Two transceiver ports, each 14.0 mm wide at 14.25 mm pitch, need a common wall between them, 200,000 a year. Measured in mm from mouth (y) and board (z), it stands between a floor at z 0.25 to 0.5, a roof at z 9.45 to 9.7 and a rear wall at y 48.45 to 48.7. Floor and roof have 2.2 long locating slots at y 2.7, and the roof also at y 26.5 and 41; wider slots for holding the sheets together are at y 8.5 and 22.6 in the floor, y 12 in the roof and z 3.55 in the rear wall; board holes of 1.05 lie below at y 16.5, 26.5, 36.5 and 46.5. The floor ends at y 30 and has slots over the first two holes, for pin shoulders 1.7 long. Heat sink clips pull the roof up with about 6 N in all at y 9.6, and the wall must help to push each module, whose rear is at y 47.5, forward by 0.6, acting above z 5.5.

The pitch leaves exactly 0.25 mm, so this is one flat sheet of that thickness. I choose nickel silver, blanked in a die. It goes in with straight tabs, which are folded over the neighbouring sheets at assembly.

Tenons 2.0 mm long locate it in roof and floor. The holding tabs in floor and roof come in pairs, 0.8 mm wide, folded left and right so that their pulls balance. The pair at y 12 is close behind the clips' pull and keeps the roof from lifting. A single 2.0 mm tab holds the rear wall.

The four pins are plain, 0.6 mm wide, and only locate in the 1.05 mm holes; their shoulders stand on the board.

Both ports need a kick-out arm from the same sheet, so one sits above the other, at z 5.6 to 7.35 and 7.65 to 9.4, bent to opposite sides.

CAD program (FreeCAD, mm):

```python
"""Divider. As fitted, or with its tabs still straight."""

import FreeCAD as App
import Part
from FreeCAD import Vector
from math import cos, radians, sin, tan

T, R = 0.25, 0.25  # thickness, inside radius of a bend
BEND, RELIEF = T + R, 0.3
PORT_H = 8.95
LENGTH = 48.7
FLOOR = 0.5  # upper face of the floor
CEILING = FLOOR + PORT_H
ROOF = CEILING + T
WALL_END = LENGTH - BEND
TENONS, TENON_L = (2.7, 26.5, 41.0), 2.0  # the divider's, in the roof; the first is in the floor too
FLOOR_FOLDS = (8.5, 22.6)
FOLD_W = 0.8
FOLD_PITCH = 1.3
FOLD_L = 1.2
FOLD_R = 0.2
ROOF_FOLDS = (12.0,)  # this pair holds the roof down against the clips' hooks
KICK_ROOT = 44.1
DIVIDER_KICKS = {-1: (5.6, 7.35), 1: (7.65, 9.4)}
KICK_LEAN = 0.35  # the leg leans into the port, and lies in its wall under load
KICK_ARM = [(1.2, 102), (3.2, 109)]  # lengths and angles; no steeper than it springs back from
PLAIN_L, PLAIN_W, SHOULDER_W = 1.1, 0.6, 1.7
RIGHT_PINS = (16.5, 26.5, 36.5, 46.5)  # places of the divider's pins along y
TAB_H = 2.0
REAR_FOLD_Z = 3.55
REAR_FOLD_L = 1.7


def polar(start, length, angle):
    return start[0] + length * cos(radians(angle)), start[1] + length * sin(radians(angle))


def arc(centre, radius, *angles):
    """Start, middle and end of an arc."""
    return [polar(centre, radius, angle) for angle in angles]


def outline(pieces):
    """A face within corners (one point) and arcs (three points), joined by straight lines."""
    edges = []
    for piece, following in zip(pieces, pieces[1:] + pieces[:1]):
        if len(piece) == 3:
            edges.append(Part.Arc(*piece).toShape())
        edges.append(Part.makeLine(piece[-1], following[0]))
    return Part.Face(Part.Wire(edges))


def sheet(pieces):
    """A piece of the wall's sheet within an outline of (y, z) points."""
    face = outline([[Vector(-T / 2, *p) for p in piece] for piece in pieces])
    return face.extrude(Vector(T, 0, 0))


def span(u0, u1, v0, v1):
    """A rectangle of the wall's sheet between its edges."""
    return Part.makeBox(T, u1 - u0, v1 - v0, Vector(-T / 2, u0, v0))


def bent(normal, *line, t=T, r=R):
    """The section of bent sheet about its middle line."""
    ways = [(b - a).normalize() for a, b in zip(line, line[1:])]

    # ends of the straight lengths and middles of the bends, with their directions
    stations = [[(line[0], ways[0])]]
    for point, before, after in zip(line[1:], ways, ways[1:]):
        half = before.getAngle(after) / 2
        setback = (r + t / 2) * tan(half)
        middle = point + (after - before).normalize() * ((r + t / 2) * (1 / cos(half) - 1))
        stations.append([
            (point - before * setback, before),
            (middle, (before + after).normalize()),
            (point + after * setback, after),
        ])
    stations.append([(line[-1], ways[-1])])

    left = [[p + normal.cross(w) * (t / 2) for p, w in piece] for piece in stations]
    right = [[p - normal.cross(w) * (t / 2) for p, w in piece] for piece in stations]
    return outline(left + [piece[::-1] for piece in right[::-1]])


def pins(plain):
    """Draws plain pins, with their shoulders and reliefs, along the lower edge of a wall."""
    shoulder, pin = SHOULDER_W / 2, PLAIN_W / 2
    edge = []
    for u in plain:
        edge += [
            arc((u - shoulder - RELIEF / 2, FLOOR), RELIEF / 2, 180, 90, 0),
            arc((u - shoulder + 0.15, 0.15), 0.15, 180, 225, 270),
            [(u - pin, 0)],
            arc((u - pin + 0.25, 0.25 - PLAIN_L), 0.25, 180, 225, 270),
            arc((u + pin - 0.25, 0.25 - PLAIN_L), 0.25, 270, 315, 360),
            [(u + pin, 0)],
            arc((u + shoulder - 0.15, 0.15), 0.15, 270, 315, 360),
            arc((u + shoulder + RELIEF / 2, FLOOR), RELIEF / 2, 180, 90, 0),
        ]
    return edge


def kick_room(wall, low, high):
    """Takes a kick-out spring and its round-ended slits out of a wall."""
    return wall.cut(sheet([
        [(LENGTH, low - RELIEF)],
        arc((KICK_ROOT, low - RELIEF / 2), RELIEF / 2, 270, 180, 90),
        arc((KICK_ROOT, high + RELIEF / 2), RELIEF / 2, 270, 180, 90),
        [(LENGTH, high + RELIEF)],
    ]))


def kick_spring(x, way, low, high):
    """An arm at the rear of the wall at x, bent into the port."""
    line = [(x, KICK_ROOT), (x, KICK_ROOT + RELIEF), (x + way * KICK_LEAN, WALL_END + T / 2)]
    for length, angle in KICK_ARM:
        line.append(polar(line[-1], length, 90 - way * angle))
    section = bent(Vector(0, 0, 1), *[Vector(*p, low) for p in line])
    return section.extrude(Vector(0, 0, high - low))


folded = True

# root, way out of the wall, way of the fold, width, reach
tabs = [(Vector(0, y + s * FOLD_PITCH / 2, z), Vector(0, 0, way), Vector(-s, 0, 0), FOLD_W, FOLD_L)
        for folds, z, way in ((FLOOR_FOLDS, FLOOR, -1), (ROOF_FOLDS, CEILING, 1)) for y in folds for s in (-1, 1)]
tabs.append((Vector(0, LENGTH - T, REAR_FOLD_Z), Vector(0, 1, 0), Vector(1, 0, 0), TAB_H, REAR_FOLD_L))

divider = sheet(
    [[(0, FLOOR)]]
    + pins(RIGHT_PINS)
    + [[(LENGTH - T, FLOOR)], [(LENGTH - T, CEILING)], [(0, CEILING)]]
)
for edges in DIVIDER_KICKS.values():
    divider = kick_room(divider, *edges)
for y in TENONS:
    divider = divider.fuse(
        span(y - TENON_L / 2, y + TENON_L / 2, FLOOR - T if y == TENONS[0] else CEILING, ROOF)
    )
for way, edges in DIVIDER_KICKS.items():
    divider = divider.fuse(kick_spring(0, way, *edges))
for root, out, side, width, reach in tabs:  # each passes a sheet and is folded onto it
    normal = side.cross(out)
    start = root - normal * (width / 2)
    corner = start + out * (T + T / 2)
    section = bent(normal, start, corner, corner + side * reach, r=FOLD_R)
    if not folded:
        section = bent(normal, start, start + out * (section.Area / T))
    divider = divider.fuse(section.extrude(normal * width))

result = divider.removeSplitter()
Part.show(result)
```
